The inner end of a drain camera's rod has to be held on the reel, so that the last turn can be pulled with 200 N. The rod ends in a fitting with a 30 mm shoulder and a plain spigot, 24 mm across and 16 mm long, with three M3 threads 12 mm from the shoulder, 120° apart. A socket in the spigot's end takes a 12.5 mm plug, which must stay within reach. The holder sits on a 10 mm round steel spoke that crosses it at right angles, 5 mm from the shoulder and with its axis 20 mm from the spigot's. The reel stands in the rain; 200 a year.

A ring that is welded to the spoke and slides over the spigot does the job, and leaves the far end open for the plug. It is turned from S235, which welds well to the spoke but rusts in the rain, so it is painted together with the reel. The bore is masked, as the spigot has only 0.05 mm of room a side, and greased instead.

Its 30 mm outside matches the fitting's shoulder and just touches the spoke, 20 mm from axis to axis. It is 18 mm long, so it covers the 16 mm spigot. The bore is 24.1 mm with a small lead-in, reamed after welding because the heat pulls a wall of 3 mm.

Three countersunk holes meet the M3 threads. One points straight away from the spoke. The other two are centred 2 mm past the spoke's edge, so a 2 mm key just clears it. The screws' heads sink 0.4 mm and leave nothing for the rod to catch on. At 200 N each screw carries 67 N in shear, about 13 MPa on its 5 mm² stress area.

The model, in CadQuery:

```python
"""Anchor lug."""

import math

import cadquery as cq


def radial(angle, r, z):
    """A place on a round piece, with its z pointing outward."""
    x, y = math.cos(math.radians(angle)), math.sin(math.radians(angle))
    return cq.Plane(origin=(r * x, r * y, z), xDir=(0, 0, -1), normal=(x, y, 0))


COLLAR_D = 30
SPIGOT_D = 24
SPIGOT_SCREWS_AT = 12
SPIGOT_SCREWS = (90, 210, 330)
SCREW_SUNK, SCREW_HOLE, SCREW_HEAD = 0.4, 3.4, 6.72  # ISO 10642 M3
SPIGOT_MOUTH = [(SPIGOT_D + 0.7, 0), (SPIGOT_D + 0.1, 0.3)]
LUG_L = 18
LUG_SKIN = [(COLLAR_D - 1, 0), (COLLAR_D, 0.5), (COLLAR_D, LUG_L - 0.5), (COLLAR_D - 1, LUG_L)]
LUG_BORE = [*SPIGOT_MOUTH, (SPIGOT_D + 0.1, LUG_L)]

piece = (
    cq.Workplane("XZ")
    .polyline([(d / 2, z) for d, z in [*LUG_SKIN, *LUG_BORE[::-1]]])
    .close()
    .revolve(360, (0, 0), (0, 1))
)
for angle in SPIGOT_SCREWS:
    piece = (
        piece.copyWorkplane(cq.Workplane(radial(angle, COLLAR_D / 2, SPIGOT_SCREWS_AT)))
        .pushPoints([(0, 0)])
        .cskHole(SCREW_HOLE, SCREW_HEAD + 2 * SCREW_SUNK, 90, depth=5)
    )

result = piece
```
